- Covers the turning cross shaft between the two beams of a robot's arm, and ties the beams' inner walls at the root. No load is counted on it.
- Datum: x along the arm from the face of its root plate, z up from the arm's middle, y from its centre plane.
- Inner walls: faces at y ±120, from z −85 to 85.
- Shaft: 32 across, axis at x 85, z 0.
- A motor passes overhead when the slide is fully back; its underside is at z 70.
- The slide's own plates come back to x 198.
- A hex key must reach eight screws behind the root plate, along x: y ±39, at z −32, −60, −116 and −144.
- The arm is painted after welding. 150 a year.

The hood is a 3 mm sheet of S235, laser-cut, folded twice and welded to the root plate and both walls. It is 240 wide, the exact gap between the walls.

Its top face lies at z 65, which leaves 5 under the passing motor. From x 60 it slopes down, then drops as a front wall whose outer face is at x 128, 70 short of the slide. Nowhere does it come nearer to the shaft than 24.

The front wall would block four of the eight screws, so it has four 15 mm holes at y ±39, z −32 and −60. A key through the upper pair still clears the shaft. The wall ends at z −80, and the other four screws are reached below it. Open underneath, the hood doesn't collect dust inside. Its level top does, 20 below the walls' upper edges, and must be wiped before the dust reaches the motor, 5 above.

The part in FreeCAD (millimetres):

```python
"""Root hood. Drawn with y up and z across the arm: the brief's x, y and z are x, -z and y here."""

import math
import FreeCAD as App
import Part
from FreeCAD import Vector

X = Vector(1, 0, 0)
K_RADIUS = 1.25  # inside bend radius over thickness
LIFT_BELT_PITCH = 14  # ISO 13050 H14M
CARRIAGE_Z = 1425
HEAD_Z = 3420
LIFT_CLAMP_ALONG, LIFT_CLAMP_ACROSS = (-56, -28, 28, 56), 78
KEY_HOLE = 15
CLAMP_Z = HEAD_Z - 147 * LIFT_BELT_PITCH
ARM_Z = 1450
ARM_HALF = 190
BEAM_W = 70
GAP_HALF = ARM_HALF - BEAM_W
HOOD_T, HOOD_PATH = 3, ((0, 62), (60, 62), (125, 25), (125, -80))  # from the root plate, about the arm's middle


def pair(spacing, middle=0):
    return (middle - spacing / 2, middle + spacing / 2)


def folded(path, thick, radius=None):
    """The section of a bent sheet. path: its corners on one face; the metal lies to the left of the way."""
    radius = radius or K_RADIUS * thick
    points = [Vector(x, y, 0) for x, y in path]
    ways = [(b - a).normalize() for a, b in zip(points, points[1:])]
    lefts = [Vector(-w.y, w.x, 0) for w in ways]
    sides = []
    ends = []
    for off in (0, thick):
        edges = []
        here = first = points[0] + lefts[0] * off
        for k, corner in enumerate(points[1:-1]):
            turn = math.atan2(ways[k].cross(ways[k + 1]).z, ways[k].dot(ways[k + 1]))
            side = 1 if turn > 0 else -1
            bend = radius + thick * (turn > 0)
            back = bend * math.tan(abs(turn) / 2)
            start = corner - ways[k] * back + lefts[k] * off
            stop = corner + ways[k + 1] * back + lefts[k + 1] * off
            centre = corner - ways[k] * back + lefts[k] * (side * bend)
            middle = centre - (lefts[k] + lefts[k + 1]).normalize() * (side * bend - off)
            edges.append(Part.makeLine(here, start))
            edges.append(Part.Arc(start, middle, stop).toShape())
            here = stop
        last = points[-1] + lefts[-1] * off
        edges.append(Part.makeLine(here, last))
        sides.append(edges)
        ends.append((first, last))
    start_line, end_line = [Part.makeLine(a, b) for a, b in zip(*ends)]
    return Part.Face(Part.Wire(sides[0] + [end_line] + sides[1][::-1] + [start_line]))


def clamp_screws(along, across):
    """Across the belt, along it."""
    return [(a, b) for a in pair(across) for b in along]


CARRIAGE_CLAMP_SCREWS = [(y, CLAMP_Z - CARRIAGE_Z + z) for y, z in clamp_screws(LIFT_CLAMP_ALONG, LIFT_CLAMP_ACROSS)]
HOOD_HOLES = [
    Vector(HOOD_PATH[-1][0], CARRIAGE_Z - ARM_Z + z, y)
    for y, z in CARRIAGE_CLAMP_SCREWS
    if CARRIAGE_Z - ARM_Z + z > HOOD_PATH[-1][1]
]

section = folded(HOOD_PATH, HOOD_T).translated(Vector(0, 0, -GAP_HALF))
hood = section.extrude(Vector(0, 0, 2 * GAP_HALF))
# each cutter runs 1 mm past both faces of the sheet
hood = hood.cut([Part.makeCylinder(KEY_HOLE / 2, HOOD_T + 2, p - X, X) for p in HOOD_HOLES])

result = hood
Part.show(result)
```
